- Datum: J3 axis and the arm's middle plane; forward is along the forearm.
- Job: carries the forearm's roll axis J4, which lies 50 mm above J3 and points forward, and houses its drive.
- Left: J3 gear output, 46 mm across, face 26 mm from the middle; eight M4 on a 37 mm circle; housing 60 mm across.
- Right: 50 × 65 × 7 ball bearing, 30 to 37 mm from the middle.
- Both sit between cheeks 80 mm apart, whose heads have a 46 mm radius about J3.
- J4 gear: flange 74 mm with flats at 69 mm, back face 69 mm ahead of J3, pilot 60 mm, eight M3 on a 67 mm circle. The forearm starts at 81 mm.
- J4 motor: 38 mm square, 68 mm long, parallel to J4 and 51 mm from it by belt, in any direction. It must come out to the rear. Its 6 mm plate, front face 46 mm ahead of J3, is held by two M4 and slides to tighten the belt, drawn by an M3 jack screw.
- A 12 mm cable bundle enters along J3 from the right and leaves through the hollow J4 gear.
- Also wanted: two flat pads on top for a user's valves, with one M4 each, 54 mm apart; three M3 for cable clamps; an M4 earth screw at the rear; 4 mm holes for the gauge pins that set J3 (right side, 39 mm behind and 18 mm above J3) and J4 (front, 45 mm to the right of J4 and 4 mm below it).
- Loads: 70 N m about J3, 23 N m about J4, and about 120 N m tilting the J3 joint when the robot's waist hits its stop. Dry room; 400 a year.

The motor's place decides this shape. Straight above J4 its top would be at 50 + 51 + 19 = 120 mm. I put it up and to the right instead, 46 mm from the middle, over the cheek. There its plate slides sideways, and the jack screw draws it from the right. The housing then ends at 98 mm, apart from two 3 mm pads on top. It overhangs to 74 mm on that side, with its underside 2.5 mm clear of the cheek's head at the outer edge and, because of the draft, 1.8 mm at the cheek's inner face.

Between the cheeks the body is 76 mm wide. It is one hollow box with openings at the sides, front and rear, so I cast it in A356 over a single core, with walls of about 5 mm, 4 mm under the motor and 3 mm beside the J4 gear's flange. The core comes out at the rear; the J3 sides and the front are cast shut, 11 to 21 mm thick, so the foundry must feed them well. The right side and the front are then machined open, the left down to a 7 mm wall that the J3 output is screwed to. The rear stays open for motor, belt and cables, and takes a cover.

The J4 gear sits in a well on a 7 mm wall. The J3 output's screws pass through the opposite bearing seat. A 5 mm bore, reamed together with the output pilot, aligns that seat when the casting is turned over.

The part in CadQuery (millimetres):

```python
"""Elbow."""

import math
import cadquery as cq

ELBOW_OFFSET = 50
WALL = 5  # cast walls
BLEND = 3  # fillets on castings
STOCK = 2  # machining stock on castings
DRAFT = 1.1
LEAD = 0.5  # lead-in chamfers
PRESS = 0.02  # interference of a bearing's or a dowel's seat
DOWEL = 5
ORIGIN_PIN = 4
PITCH = {3: 0.5, 4: 0.7}
CLEAR = {3: 3.4, 4: 4.5}
CENTRE = [(0, 0)]


def polar(radius, angle, about=(0, 0)):
    return about[0] + radius * math.cos(math.radians(angle)), about[1] + radius * math.sin(math.radians(angle))


def ring(count, diameter, about=(0, 0)):
    """A bolt circle; it straddles the first axis."""
    return [polar(diameter / 2, (180 + 360 * k) / count, about) for k in range(count)]


def grid(us, vs, about=(0, 0)):
    return [(about[0] + u, about[1] + v) for u in us for v in vs]


def box(u0, u1, v0, v1, r):
    return [(u0 + r, v0 + r, r), (u1 - r, v0 + r, r), (u1 - r, v1 - r, r), (u0 + r, v1 - r, r)]


def moved(spots, by):
    return [(u + by[0], v + by[1]) for u, v in spots]


def shifted(outline, by):
    return [(u + by[0], v + by[1], r) for u, v, r in outline]


class Gear:
    """A sealed strain wave unit. Its flange lies under z = 0 and its output looks along +z."""

    def __init__(self, flange, thick, circle, count, screw, pilot, front, output, out_circle, out_count, out_screw, across=0):
        self.flange = flange
        self.thick = thick
        self.circle = circle
        self.count = count
        self.screw = screw
        self.pilot = pilot
        self.front = front
        self.output = output
        self.out_circle = out_circle
        self.out_count = out_count
        self.out_screw = out_screw
        self.across = across  # of two flats on the flange

    @property
    def pin(self):
        """The pin that clocks the flange, midway between two screws."""
        return polar(self.circle / 2, 720 / self.count)


GEAR_17 = Gear(flange=74, thick=6, circle=67, count=12, screw=3, pilot=60, front=28, output=46,
               out_circle=37, out_count=8, out_screw=4)
HOLLOW_17 = Gear(flange=74, thick=6, circle=67, count=8, screw=3, pilot=60, front=20, output=46,
                 out_circle=34, out_count=8, out_screw=4, across=69)
BELT_PITCH = 3
RECESS = 2  # depth of the pilot that takes a gear's output
PIN_LENGTH = 3


def centres(small, large, belt):
    """The distance of the pulleys that the belt's length gives."""
    free = belt - (small + large) * BELT_PITCH / 2
    step = (large - small) * BELT_PITCH / math.pi
    return (free + math.sqrt(free ** 2 - 2 * step ** 2)) / 4


THICK_PLATE = 6
HALF = 38  # of shoulder and elbow, between the cheeks
BEARING = (50, 65, 7)  # 6810
BEARING_SEAT = -30
CHEEK_HEAD = 46
J3_LEVEL = 54
ELBOW_FRONT, ELBOW_REAR, ELBOW_TOP, ELBOW_WIDE, ELBOW_BARREL, ELBOW_CHIN = 78, -52, 98, -74, 43, 9
PAD_HEIGHT, PAD_REAR, PAD_FRONT = 3, -18, 46
PAD_EDGES = (-68, -29, -14, 11)
PAD_HOLES = [(22, -56), (22, -2)]
ELBOW_COVER_SCREWS = [(28, 68), (-64, 72), (28, 11), (-28, 11)]
J4_LEVEL, J4_DECK, J4_JACK, ELBOW_WALL = 75, 40, 10, 62
J4_MOTOR = polar(centres(25, 40, 201), 154.5, (0, ELBOW_OFFSET))
J4_SCREWS = grid((-5, 17), [85])
ELBOW_EARTH, J3_ORIGIN, J4_ORIGIN = (24, 27), (-39, 18), (-45, -4)
TOP_PLUG, TOP_PLUG_SEAT, FRONT_PLUGS = (-41, -31), 1, grid((-50, 32), [88])


class Holes:
    """Holes that enter from a side at a level. how: drill, tap, ream, spot (a flat seat), mill or bore."""

    def __init__(self, what, side, level, spots, d, depth, how="drill", through=False):
        self.what = what
        self.side = side
        self.level = level
        self.spots = spots
        self.d = d
        self.depth = depth
        self.how = how
        self.through = through


class Flat:
    """A milled floor at a level, cleared to a height above it; without an outline, the whole side."""

    def __init__(self, what, side, level, outline=None, height=2 * STOCK + 3):
        self.what = what
        self.side = side
        self.level = level
        self.outline = outline
        self.height = height


def plane(axis, level):
    if axis == "X":
        return cq.Workplane("YZ", origin=(level, 0, 0))
    if axis == "Y":
        return cq.Workplane("XZ", origin=(0, level, 0))
    return cq.Workplane("XY", origin=(0, 0, level))


def tangents(outline, inset=0):
    """Each circle of an outline as (centre, radius, where the outline meets it, where it leaves it)."""
    circles = [(u, v, r - inset) for u, v, r in outline]
    normals = []
    for (u0, v0, r0), (u1, v1, r1) in zip(circles, circles[1:] + circles[:1]):
        normals.append(math.degrees(math.atan2(v1 - v0, u1 - u0) - math.acos((r0 - r1) / math.hypot(u1 - u0, v1 - v0))))
    return [((u, v), r, normals[k - 1], normals[k]) for k, (u, v, r) in enumerate(circles)]


def contour(face, outline, inset=0):
    if len(outline) == 1:
        u, v, r = outline[0]
        return face.moveTo(u, v).circle(r - inset)
    arcs = []
    for centre, r, start, end in tangents(outline, inset):
        turn = (end - start) % 360 if r > 0 else -((start - end) % 360)
        arcs.append([polar(r, start + turn * part, centre) for part in (0, 0.5, 1)])
    first, middle, last = arcs[0]
    path = face.moveTo(*first).threePointArc(middle, last)
    for first, middle, last in arcs[1:]:
        path = path.lineTo(*first).threePointArc(middle, last)
    return path.close()


def prism(axis, start, end, outline, draft=DRAFT, edge=0):
    """An outline drawn along an axis; it narrows by the draft and its far edge is rounded."""
    first = contour(plane(axis, start), outline)
    if draft:
        last = contour(plane(axis, end), outline, abs(end - start) * math.tan(math.radians(draft)))
        body = cq.Workplane(obj=cq.Solid.makeLoft([first.val(), last.val()], True))
    else:
        body = first.extrude(start - end if axis == "Y" else end - start)  # the normal of XZ is -y
    if edge:
        body = body.faces((">" if end > start else "<") + axis).edges().fillet(edge)
    return body


def parted(low, high, outline, **sizes):
    """An outline drawn both ways from the parting at y = 0."""
    return prism("Y", 0, low, outline, **sizes).union(prism("Y", 0, high, outline, **sizes))


def machine(body, cuts):
    """Takes milled faces, seats and holes out of a piece."""
    for cut in cuts:
        axis = cut.side[1]
        if isinstance(cut, Flat):
            top = cut.level + cut.height * int(cut.side[0] + "1")
            body = body.cut(prism(axis, cut.level, top, cut.outline or [(0, 0, 500)], draft=0))
            continue
        r, depth = cut.d / 2, cut.depth
        section = [(0, 0), (r + LEAD, 0), (r, -LEAD)] if cut.how == "bore" else [(0, 0), (r, 0)]
        section.append((r, -depth))
        if cut.how == "tap" and not cut.through:
            core, run_out = r - PITCH[cut.d] / 2, 3 * PITCH[cut.d]
            section += [(core, -depth), (core, -depth - run_out)]
            depth += run_out + 0.6 * core
        elif cut.how in ("drill", "ream") and not cut.through:
            depth += 0.6 * r
        section.append((0, -depth))
        out = 1 if cut.side in ("+X", "-Y", "+Z") else -1  # along the plane's normal or against it
        tool = cq.Workplane("XZ").polyline([(u, out * z) for u, z in section]).close().revolve(360, (0, 0, 0), (0, 1, 0)).val()
        body = body.cut(plane(axis, cut.level).pushPoints(cut.spots).eachpoint(lambda spot: tool.moved(spot), True))
    return body


def output_seat(gear, side, mouth, face, wall, about=(0, 0)):
    """Room for a gear's nose, then pilot, screw holes and pin hole for its output at the level face."""
    floor = face + RECESS * int(side[0] + "1")
    return [
        Holes("room for the gear", side, mouth, [about], gear.pilot + 2, abs(mouth - floor), "mill"),
        Holes("output pilot H7", side, floor, [about], gear.output, RECESS, "bore"),
        Holes("output screws", side, face, ring(gear.out_count, gear.out_circle, about), CLEAR[gear.out_screw], wall, through=True),
        Holes("output pin", side, face, [polar(gear.out_circle / 2, 0, about)], gear.out_screw - 1, wall, "ream", True),
    ]


def flange_seat(gear, side, face, wall, about, thread):
    """Pilot, blind screw holes and pin hole for a gear's flange."""
    return [
        Holes("gear pilot H7", side, face, [about], gear.pilot, wall, "bore", True),
        Holes("gear screws", side, face, ring(gear.count, gear.circle, about), gear.screw, thread, "tap"),
        Holes("gear pin", side, face, moved([gear.pin], about), gear.screw, PIN_LENGTH + 1.5, "ream"),
    ]


def datum_bore(face, wall):
    """Reamed with a gear's output pilot; the opposite bearing seat is set up on it."""
    return Holes("datum bore", "+Y", face, CENTRE, DOWEL, wall, "ream", True)


def bearing_seat(gear, screw_seat):
    """The seat of a 6810, and through it the face under the opposite gear's output screws."""
    return [
        Holes("spot face", "-Y", -HALF, CENTRE, BEARING[1] + 3, 1, "mill"),
        Holes("bearing seat N7", "-Y", 1 - HALF, CENTRE, BEARING[1] - PRESS, BEARING[2], "bore"),
        Holes("bearing shoulder", "-Y", BEARING_SEAT, CENTRE, BEARING[1] - 4, 4, "mill"),
        Holes("screw seat", "-Y", screw_seat - STOCK - 1, CENTRE, gear.out_circle + 11, STOCK + 1, "mill"),
    ]


J3_FACE = J3_LEVEL - GEAR_17.front
J3_SCREW_SEAT = J3_FACE - 7
J4_SEAT = J4_LEVEL - HOLLOW_17.thick
J4_AT = (0, ELBOW_OFFSET)


def elbow_outside():
    front, rear = ELBOW_FRONT + STOCK + 1, ELBOW_REAR - STOCK - 1
    side = [(0, 0, ELBOW_BARREL), (58, ELBOW_CHIN - 12, -12), (front - 4, ELBOW_CHIN + 4, 4),
            (front - 4, ELBOW_TOP - 4, 4), (rear + 4, ELBOW_TOP - 4, 4), (rear + 5, 2, 5)]
    under_overhang = [(-85, -55, 5), (105, -55, 5), (105, 36, 5), (48, 47, -6), (30, CHEEK_HEAD - 2.5, 5), (-85, CHEEK_HEAD - 2.5, 5)]
    pads = box(PAD_REAR, PAD_FRONT, ELBOW_TOP - 12, ELBOW_TOP + PAD_HEIGHT + STOCK + 1, 3)
    return (
        parted(ELBOW_WIDE, HALF, side, edge=2)
        .cut(prism("Y", ELBOW_WIDE - 1, -HALF, under_overhang, edge=1.5))
        .union(parted(PAD_EDGES[0], PAD_EDGES[3], pads))
    )


def elbow_room():
    ceiling, back = ELBOW_TOP - WALL, ELBOW_REAR - 12
    low = [(0, 0, ELBOW_BARREL - WALL), (58, ELBOW_CHIN - 12, -17), (ELBOW_WALL - 3, 19, 3), (ELBOW_WALL - 3, 50, 3), (back, 50, 3), (back, 8, 3), (-50, -1, -6)]
    section = [(-29, 42, 4), (29, 42, 4), (29, ceiling - 4, 4), (ELBOW_WIDE + 9, ceiling - 4.5, 4), (ELBOW_WIDE + 9, 56, 4), (-37, 48, -4)]
    room = (
        prism("Y", BEARING_SEAT + 3, J3_SCREW_SEAT - STOCK, low, draft=0)
        .union(prism("X", back, ELBOW_WALL, section, draft=0))
        .union(prism("X", 38, ELBOW_WALL, box(-30, 30, 19, 50, 4), draft=0))  # round the J4 pulley
        .union(prism("X", J4_DECK + THICK_PLATE + 1, ELBOW_WALL, [(-20, 40, 3.5), (-25, 62, 3.5), (-50, 62, 3.5)], draft=0))  # and its belt
        .union(prism("X", ELBOW_WALL - 1, ELBOW_FRONT - WALL, box(ELBOW_WIDE + 6, -40, 56, ceiling - 2, 4), draft=0, edge=BLEND))  # beside the gear
        .cut(prism("X", J4_DECK + THICK_PLATE - STOCK, ELBOW_WALL + 1, box(-11, 23, 80, 99, 3), draft=0))  # motor deck
    )
    for (y, z), (dy, dz) in zip(ELBOW_COVER_SCREWS, ((10, 0), (-10, 0), (10, -5), (-10, -5))):  # bosses, tied to the wall
        room = room.cut(prism("X", back - 4, ELBOW_REAR + 14, [(y, z, 4.5), (y + dy, z + dz, 5)], draft=0))
    return room


J4_JACK_HOLE = Holes("jack screw", "-Y", ELBOW_WIDE, [(J4_DECK + THICK_PLATE / 2, J4_MOTOR[1] + J4_JACK)], CLEAR[3], WALL, through=True)
J4_WELL = HOLLOW_17.across / 2 + 0.5, HOLLOW_17.flange / 2 + 0.5
ELBOW_PLUGS = [Holes("threads for a user's cable clamps", "+X", ELBOW_FRONT, FRONT_PLUGS, 3, 7, "tap"),
               Holes("thread for a user's cable clamp", "+Z", ELBOW_TOP - TOP_PLUG_SEAT, [TOP_PLUG], 3, WALL, "tap", True)]
ELBOW_CUTS = [
    *output_seat(GEAR_17, "+Y", HALF, J3_FACE, 7 + STOCK),
    datum_bore(J3_FACE, 7 + STOCK),
    *bearing_seat(GEAR_17, J3_SCREW_SEAT),
    Holes("J3 origin pin", "-Y", -HALF, [J3_ORIGIN], ORIGIN_PIN, 6, "ream"),
    J4_JACK_HOLE,
    Flat("front", "+X", ELBOW_FRONT),
    Flat("gear well", "+X", J4_SEAT, shifted(box(-J4_WELL[0], J4_WELL[0], -J4_WELL[1], J4_WELL[1], 26), J4_AT), ELBOW_FRONT - J4_SEAT),
    *flange_seat(HOLLOW_17, "+X", J4_SEAT, J4_SEAT - ELBOW_WALL, J4_AT, 8.5),
    Holes("J4 origin pin", "+X", ELBOW_FRONT, moved([J4_ORIGIN], J4_AT), ORIGIN_PIN, 6, "ream"),
    Flat("cover face", "-X", ELBOW_REAR),
    Flat("motor deck", "-X", J4_DECK + THICK_PLATE, box(-20, 29, 74, 92.5, 8.5), STOCK + 1),
    Holes("cover screws", "-X", ELBOW_REAR, ELBOW_COVER_SCREWS, 3, 9, "tap"),
    Holes("earth screw", "-X", ELBOW_REAR, [ELBOW_EARTH], 4, 6, "tap"),
    Flat("valve pads", "+Z", ELBOW_TOP + PAD_HEIGHT),
    Flat("between the pads", "+Z", ELBOW_TOP, box(PAD_REAR - 8, PAD_FRONT + 8, PAD_EDGES[1], PAD_EDGES[2], 6.5), PAD_HEIGHT),
    Holes("seat of the top screw", "+Z", ELBOW_TOP, [TOP_PLUG], 8, TOP_PLUG_SEAT, "spot"),
    *ELBOW_PLUGS,
    Holes("valve screws", "+Z", ELBOW_TOP + PAD_HEIGHT, PAD_HOLES, 4, 10.5, "tap", True),
]
ELBOW_JIG = [Holes("motor plate screws", "-X", J4_DECK + THICK_PLATE, J4_SCREWS, 4, 10.5, "tap")]

elbow = machine(elbow_outside().cut(elbow_room()), ELBOW_CUTS + ELBOW_JIG)

result = elbow
```
